An inertial unit with a compass has to stand level inside an underwater vehicle's dry bay, carried by the aft bulkhead. With the hull axis at the bulkhead's dry face as datum, the unit's base belongs 20 mm below the axis and its centre 21.6 mm ahead of the face. The unit measures 24 mm along the hull, 30 across and 10 high, weighs 18 g and has two M3 threads in its base, 20 mm apart across the hull. The bulkhead offers two blind M4 threads, 9 mm deep, 8 mm to each side and 36 mm below the axis. A battery strap lies 62.5 mm below the axis. Nothing magnetic may come near the compass. The bay is dry, and two are needed a year.

A shelf and a leg are all this needs: one piece of sheet with one bend. I choose aluminium 5052, which is non-magnetic and takes the 1.6 mm inside radius, laser-cut from 1.52 mm sheet.

The shelf reaches 33.6 mm from the bulkhead, exactly to the unit's fore edge, and is 32 mm wide, so it backs the whole base. Two 3.4 mm holes take M3 screws from below. The leg hangs 24 mm from the shelf's top, which leaves 8 mm of metal under the centres of its 4.5 mm holes and stays 18 mm above the strap. Those holes sit far enough under the shelf for a driver to reach the screw heads from ahead.

The sheet is stiff enough: the unit's 0.18 N bends shelf and leg by about 0.003 mm, which doesn't disturb its level. The oversize holes let the heading be squared before tightening.

The model, in CadQuery:

```python
"""Compass bracket, in the hull's frame: the origin is the tip of the nose, on the axis; x runs aft and z up. The bulkhead's dry face is at x = 837.6."""

import cadquery as cq

TAIL_X = 863  # wet face of the aft bulkhead
BULKHEAD_T = 25.4
SHEET_T, SHEET_R = 1.52, 1.6
IMU_X = 816
IMU_Z = -20
IMU = (24, 30, 10)
IMU_PITCH = 20
IMU_SCREWS = [(IMU_X, side * IMU_PITCH / 2) for side in (-1, 1)]
BRACKET_W = 32
BRACKET_H = 24
BRACKET_HOLES = [(-8, -36), (8, -36)]
CLEAR = {2.5: 2.9, 3: 3.4, 4: 4.5, 5: 5.5, 6: 6.6}

front, back = IMU_X - IMU[0] / 2, TAIL_X - BULKHEAD_T
bottom = IMU_Z - BRACKET_H

bracket = (
    cq.Workplane("XZ")
    .polyline([
        (front, IMU_Z),
        (back, IMU_Z),
        (back, bottom),
        (back - SHEET_T, bottom),
        (back - SHEET_T, IMU_Z - SHEET_T),
        (front, IMU_Z - SHEET_T),
    ])
    .close()
    .extrude(BRACKET_W / 2, both=True)
)

# the bend, outside and inside
bracket = (
    bracket
    .edges(cq.selectors.NearestToPointSelector((back, 0, IMU_Z)))
    .fillet(SHEET_R + SHEET_T)
    .edges(cq.selectors.NearestToPointSelector((back - SHEET_T, 0, IMU_Z - SHEET_T)))
    .fillet(SHEET_R)
)

bracket = (
    bracket
    .copyWorkplane(cq.Workplane("XY", origin=(0, 0, IMU_Z)))
    .pushPoints(IMU_SCREWS)
    .hole(CLEAR[3], SHEET_T)
    .copyWorkplane(cq.Workplane("YZ", origin=(back, 0, 0)))
    .pushPoints(BRACKET_HOLES)
    .hole(CLEAR[4], SHEET_T)
)

result = bracket
```
